Crews refuel this mower from cans in the field, often with wet clippings lying on the tank. The part is the tank's filler opening.

- Cap: bought, M48 × 2 inside, 12 mm deep. It seals on the neck's end face.
- Tank top: 1.5 mm steel sheet, 66 mm from front to back, with a 44.3 mm hole in the middle.
- Can spouts measure up to 30 mm, and air must escape beside them.
- The cap's lower edge should stay at least 15 mm above the tank, clear of water and dirt.
- The joint to the tank must be petrol-tight and survive a can being leaned on it.
- 300 a year.

Cap, sheet and spout each fix one diameter, and all are round, so the neck is turned from thick S235 tube and welded in.

The 38 mm bore leaves 4 mm all round a 30 mm spout. The M48 × 2 thread fills the top 12 mm, above an undercut where the threading tool runs out. The wall there is still 3.5 mm. A flat end face seals the cap. At 32 mm high, the neck holds the cap's edge 20 mm above the tank.

Below the thread the body grows to 52 mm for stiffness. At the bottom a 44 mm spigot drops into the tank's hole and centres the neck. The foot is 58 mm across, inside the 66 mm top, and its rim is only 1.5 mm thick. That matches the sheet, so the weld heats both evenly and doesn't burn through the tank.

The part in CadQuery (millimetres):

```python
"""Filler neck."""

import cadquery as cq

NECK_D, NECK_BORE, NECK_H, NECK_THREAD, NECK_SPIGOT, NECK_FOOT = 52, 38, 32, 48, 44, 58

NECK_PROFILE = [(NECK_SPIGOT / 2, -3), (NECK_SPIGOT / 2, 0), (NECK_FOOT / 2, 0), (NECK_FOOT / 2, 1.5), (NECK_D / 2, 3.5), (NECK_D / 2, NECK_H - 16), (NECK_THREAD / 2 - 1.5, NECK_H - 16),
                (NECK_THREAD / 2 - 1.5, NECK_H - 12), (NECK_THREAD / 2, NECK_H - 12), (NECK_THREAD / 2, NECK_H - 1.5), (NECK_THREAD / 2 - 1.5, NECK_H)]

result = (
    cq.Workplane("XZ")
    .polyline([(NECK_BORE / 2, -3), *NECK_PROFILE, (NECK_BORE / 2, NECK_H)])
    .close()
    .revolve(360, (0, 0, 0), (0, 1, 0))
)
```
